Hold a round glass window, 45 mm across and 1.5 mm thick, in front of the camera in a drone's turret ball. The ball is made of two halves that part along the line of sight; measured forward from its centre, its flat front wall lies from 46 to 48 mm with a 48.3 mm hole shared by both halves, the camera's 36 mm lens housing with its 30 mm opening ends at 43 mm, and the ball turns inside a clear dome of 64 mm inner radius. The glass should be protected from knocks during handling, nothing may cut into the lens's view, and 60 a year are wanted.

The ball's parting line runs through the hole, so the ring needs no screws. I turn a groove 48 mm across and 2.5 mm wide round it. It is bonded into one half, and the other half closes round the same groove, whose flanks hold it both ways.

The material is 6061 tube, turned, bored and grooved in one chucking, so that the window's seat is square to the groove.

The window lies in a 45.2 mm recess, 2 mm deep. That puts the glass 0.5 mm below the rim, which takes the knock when the ball is set face down on a flat bench. A fingertip, a tool or a corner still reaches the glass, so a soft cap stays on the 54 mm flange until the ball goes into its dome. Behind it a 42 mm aperture leaves a ledge for the adhesive and stays well outside the 30 mm lens opening.

The back ends at 44.3 mm, 1.3 mm ahead of the lens housing. The 54 mm front flange has a 1 mm chamfer; its outermost corner is under 58 mm from the ball's centre and clears the dome by 6 mm.

CAD program (CadQuery, mm):

```python
"""Lens ring. It is bonded to one half of the ball, and the other closes round its neck."""

import cadquery as cq

LEAD_IN = 0.3
LENS_RING, LENS_NECK, LENS_BACK, LENS_Y, WINDOW, WINDOW_THICK, APERTURE = 54, 48, 52, (44.3, 45.6, 48.1, 51.5), 45, 1.5, 42
WINDOW_SEAT = LENS_Y[3] - WINDOW_THICK - 0.5


def lens_ring_profiles():
    """Outside and inside, as radius and z, from the front face back."""
    back, neck0, neck1, front = LENS_Y
    r, seat = LENS_RING / 2, WINDOW / 2 + 0.1
    return ([(r - 1, front), (r, front - 1), (r, neck1), (LENS_NECK / 2, neck1), (LENS_NECK / 2, neck0), (LENS_BACK / 2, neck0), (LENS_BACK / 2, back)],
            [(seat + LEAD_IN, front), (seat, front - LEAD_IN), (seat, WINDOW_SEAT), (APERTURE / 2, WINDOW_SEAT), (APERTURE / 2, back)])


outside, inside = lens_ring_profiles()
result = (
    cq.Workplane("XZ")
    .polyline(outside + inside[::-1])
    .close()
    .revolve(360, (0, 0), (0, 1))
)
```
